A technician draws a 1 kg power supply out of a rack by this grip, and may yank it with 150 N while the unit is still locked.
- It stands on a flat 2.5 mm metal faceplate and is fixed from behind through two 2.7 mm holes, one 29 mm above the other, by M2.5 screws.
- To the right, a mains inlet's flange begins 4.9 mm from the line through the holes.
- To the left, a thumb cap comes within 5 mm of that line when pressed; the thumb pushes it toward the grip.
- Leave at least 20 mm of clear depth behind the bare grip for a finger.
- An 11.5 mm wide cord strap is wound on it, so no sharp edges.
- Dry indoor air, bare hands, years of use without flaking.
- 50,000 a year.

With 4.9 mm free on one side, a slim round bar suits better than a moulded or cast bow. I bend it from 4.5 mm rod in 304 stainless, which needs no coating that could flake and gives the strap a smooth seat.

Loaded at mid-span as a simple beam, it sees 150 x 29 / 4 = 1090 N·mm. Over a section modulus of 8.95 mm³ that is 122 MPa, below the roughly 200 MPa at which annealed 304 yields.

The legs put the grip's middle 25.5 mm out, so 23 mm stay clear behind it. The corners have a 5.5 mm centreline radius, more than 1.2 times the rod, and the legs stay straight for 20 mm.

Each end is drilled and tapped M2.5, 7 mm deep, after bending. That leaves a 1 mm wall round the thread, and 75 N a leg over 11 mm² is only 7 MPa.

CAD program (CadQuery, mm):

```python
"""Handle."""

import cadquery as cq

HANDLE_D = 4.5
HANDLE_SPAN = 29
HANDLE_OUT = 25.5
HANDLE_R = 5.5
HANDLE_TAP = 7

path = (
    cq.Workplane("YZ")
    .moveTo(0, -HANDLE_SPAN / 2)
    .lineTo(-HANDLE_OUT + HANDLE_R, -HANDLE_SPAN / 2)
    .tangentArcPoint((-HANDLE_OUT, -HANDLE_SPAN / 2 + HANDLE_R), relative=False)
    .lineTo(-HANDLE_OUT, HANDLE_SPAN / 2 - HANDLE_R)
    .tangentArcPoint((-HANDLE_OUT + HANDLE_R, HANDLE_SPAN / 2), relative=False)
    .lineTo(0, HANDLE_SPAN / 2)
)

handle = (
    cq.Workplane("XZ")
    .moveTo(0, -HANDLE_SPAN / 2)
    .circle(HANDLE_D / 2)
    .sweep(path)
)

# tapped M2.5
taps = (
    cq.Workplane("XZ")
    .pushPoints([(0, -HANDLE_SPAN / 2), (0, HANDLE_SPAN / 2)])
    .circle(1.25)
    .extrude(HANDLE_TAP)
)

result = handle.cut(taps)
```
